A quadcopter's landing strut passes the edge of its payload plate and has to be held there. This part makes the link, 480 times a year.

The strut is a 20 mm carbon tube, up to 0.1 mm oversize, which leans outward by 20° on its way down. Datum: the point on its axis 1 mm below the plate's underside. The plate is level and 2 mm thick, and its edge is 23.6 mm inboard of the datum. It has two 3.2 mm holes 36 mm inboard, 12 mm apart along the skids, for screws with nuts on top.

In a 2 g landing the strut pushes with up to 250 N, square to its axis, outward and up. The strut must slide through during assembly, be gripped without damage, and come out for replacement with hand tools. Mud and wet grass.

The strut must slide, then be gripped all round, so I make a slit ring with a level bracket, milled from 6061-T6 and anodised.

The bore is 20.15 mm, which accepts a tube 0.1 mm oversize. The ring is 25 mm outside and 12 mm high, with a wall of about 2.4 mm that closes easily. A 1.5 mm slit runs through a lug on the outboard side, where an M3 screw and nut draw it shut. Chamfers at both ends of the bore spare the carbon as the tube slides in.

The bracket lies under the plate, so the upward part of the landing force, 250 × sin 20° = 86 N, presses it against the plate's edge. It also levers on the screws: it acts 23.6 mm outboard of that edge, and they sit 12.4 mm inboard of it. With the outward 235 N, which acts 1 mm below the plate, they are pulled with (86 × 23.6 + 235 × 1) / 12.4, about 180 N together, which two M3 screws carry easily. It is 20 mm wide and 8 mm thick, and reaches 46 mm inboard, 10 mm past the screws. The 20° lean is machined between ring and bracket, so neither tube nor plate is bent when the clamp is tightened. The ring does squeeze the carbon, so its screw is tightened no further than the grip needs.

The part in build123d (millimetres):

```python
"""Strut collar. Z runs up the strut. The bracket lies level, under the payload plate."""

from math import cos, hypot, radians, sin
from build123d import *

M3_FREE = 3.2
TUBE_PLAY = 0.15  # a clamp's bore over its stock tube, which may be 0.1 oversize
LEAD_IN = 0.5
SLIT = 1.5
R_MILL_10 = 5.5
SPLAY = 20
STRUT_D = 20
CLAMP_BORE = STRUT_D + TUBE_PLAY
COLLAR_D, COLLAR_H, COLLAR_DROP = 25, 12, 1
COLLAR_LUG_W, COLLAR_LUG_OUT, COLLAR_PINCH_OUT = 10, 21, 17.5
BRACKET_W, BRACKET_T, BRACKET_L, BRACKET_FLAT = 20, 8, 46, 19
BRACKET_PITCH, BRACKET_SCREW_IN = 12, 36
X = Vector(1, 0, 0)


def facing(point, way):
    """A place at point whose Z runs along way; a screw's head stands on that side."""
    return Plane(origin=point, z_dir=way).location


def pair(pitch, middle=0):
    return (middle - pitch / 2, middle + pitch / 2)


BRACKET_SEAT = Rot(-SPLAY, 0, 0) * Pos(0, -BRACKET_SCREW_IN, COLLAR_DROP - BRACKET_T)


def outline(*corners):
    """A polygon, counter-clockwise; a third number rounds that corner."""
    with BuildSketch() as sketch:
        Polygon(*[corner[:2] for corner in corners], align=None)
        for x, y, radius in (corner for corner in corners if len(corner) == 3):
            fillet(sketch.vertices().sort_by_distance((x, y, 0))[0], radius)
    return sketch.sketch


def ribbed_circle(diameter, ribs, blend):
    """A circle with ribs (width, reach along Y), blended into it."""
    with BuildSketch() as sketch:
        Circle(diameter / 2)
        for width, reach in ribs:
            with Locations((0, reach / 2)):
                Rectangle(width, abs(reach))
        fillet([v for v in sketch.vertices() if abs(hypot(v.X, v.Y) - diameter / 2) < 1e-4 and abs(v.Y) > 1], blend)
    return sketch.sketch


def round_edges(part, diameter):
    return [e for e in part.edges().filter_by(GeomType.CIRCLE) if abs(2 * e.radius - diameter) < 1e-4]


def level(y, z):
    return y * cos(radians(SPLAY)) + z * sin(radians(SPLAY)), z * cos(radians(SPLAY)) - y * sin(radians(SPLAY))

top, under = COLLAR_H / 2, COLLAR_DROP - BRACKET_T
knee = (COLLAR_DROP - top * cos(radians(SPLAY))) / sin(radians(SPLAY))
side = outline((-COLLAR_D / 2 - 1, -top, 3), (COLLAR_LUG_OUT, -top, 3), (COLLAR_LUG_OUT, top, 3), (knee, top, R_MILL_10), level(-BRACKET_L, COLLAR_DROP),
               (*level(-BRACKET_L, under), 2), (*level(BRACKET_FLAT - BRACKET_L, under), R_MILL_10))
with BuildPart() as part:
    extrude(ribbed_circle(COLLAR_D, [(COLLAR_LUG_W, COLLAR_D), (BRACKET_W, -BRACKET_L - BRACKET_T)], R_MILL_10), amount=BRACKET_L, both=True)
    extrude(Plane.YZ * side, amount=COLLAR_D, both=True, mode=Mode.INTERSECT)
    Hole(CLAMP_BORE / 2)
    chamfer(round_edges(part, CLAMP_BORE), LEAD_IN)
    with Locations([facing((0, COLLAR_PINCH_OUT, 0), X)] + [BRACKET_SEAT * Pos(x, 0) for x in pair(BRACKET_PITCH)]):
        Hole(M3_FREE / 2, COLLAR_H)
    Box(SLIT, COLLAR_D, COLLAR_D, align=(Align.CENTER, Align.MIN, Align.CENTER), mode=Mode.SUBTRACT)

result = part.part
```
